The last gear of a small train turns the ball-holding bar of a soccer robot.
- It sits on the bar's steel shaft end, 3.03 mm across and 3 mm long, which starts 0.2 mm outside a fixed side plate.
- It meshes with a brass idler of 24 teeth, module 0.5, 20° pressure angle, 3 mm wide. The axes are 11 mm apart, and the idler's face also starts 0.2 mm from the plate.
- Torque on the bar: 14 mN m continuous, 20 at most. Speed: 9,000 rpm.
- The train is open and runs dry, near carpet dust.
- It must come off when the bar is replaced.
- One per robot, twelve robots a year.

The centre distance settles the tooth count: 2 × 11/0.5 = 44 teeth in the pair, less the idler's 24, leaves 20. The pitch diameter is 10 mm.

At 20 mN m the tooth force is 20/5 = 4 N. Spread over a 3 mm face, that stresses a tooth by about 4/(3 × 0.5 × 0.3) = 9 MPa. Strength is therefore no issue, and brass C360 is chosen because it turns and hobs cleanly, and its lead eases dry running. The idler is brass too, though, and like metals wear each other faster when dry; wear is to be tested.

The gear is a plain disc 3 mm wide, matching both the idler and the shaft end. It has no hub, since the shaft offers no length for one. The bore is reamed to 3.02 mm and pressed onto the 3.03 mm end, which carries this small torque without key or screw. A plain 3 mm bore would be too tight for a gear that must come off: 0.03 mm of interference would stretch it by about 0.8%, and brass yields near 0.3%. The 0.01 mm that is left stretches it by under 0.3% and presses with about 170 MPa, which at a friction of 0.1 holds 0.1 × 170 × π × 3 × 3 × 1.5 = 720 mN m. To free it, the far side plate is taken off, and the shaft is pressed back out while the gear rests against the near one. Between bore and tooth roots, 2.9 mm of metal remains.

The part in build123d (millimetres):

```python
"""Bar gear."""

import math
from build123d import *

MODULE = 0.5
BACKLASH = 0.05
BAR_END_D = 3
BAR_GEAR_TEETH = 20
TRAIN_W = 3


def polar(r, angle, about=(0, 0)):
    return (about[0] + r * math.cos(math.radians(angle)), about[1] + r * math.sin(math.radians(angle)))


def spur(teeth):
    """An involute spur gear, 20 degrees, with a tooth on +X."""
    pitch = MODULE * teeth / 2
    base, root, tip = pitch * math.cos(math.radians(20)), pitch - 1.25 * MODULE, pitch + MODULE
    involute = lambda r: math.tan(math.acos(base / r)) - math.acos(base / r)
    half = lambda r: math.degrees((math.pi * MODULE / 2 - BACKLASH) / (2 * pitch) + involute(pitch) - involute(max(r, base)))
    flank, edges = (max(root, base), pitch, tip), []
    for k in range(teeth):
        a, step = 360 * k / teeth, 360 / teeth
        rise, fall = [polar(r, a - half(r)) for r in flank], [polar(r, a + half(r)) for r in flank[::-1]]
        edges += [Edge.make_three_point_arc(*rise), Edge.make_line(rise[2], fall[0]), Edge.make_three_point_arc(*fall)]
        floor = [fall[2], polar(root, a + half(root)), polar(root, a + step - half(root)), polar(flank[0], a + step - half(root))]
        edges += [Edge.make_line(p, q) for p, q in zip(floor, floor[1:]) if math.dist(p, q) > 1e-6]
    return Face(Wire(edges))


teeth = BAR_GEAR_TEETH
hole = BAR_END_D + 0.02  # reamed; the shaft end is 3.03, which leaves 0.01 to press

with BuildPart() as part:
    extrude(spur(teeth), TRAIN_W)
    Hole(hole / 2)

result = part.part
```
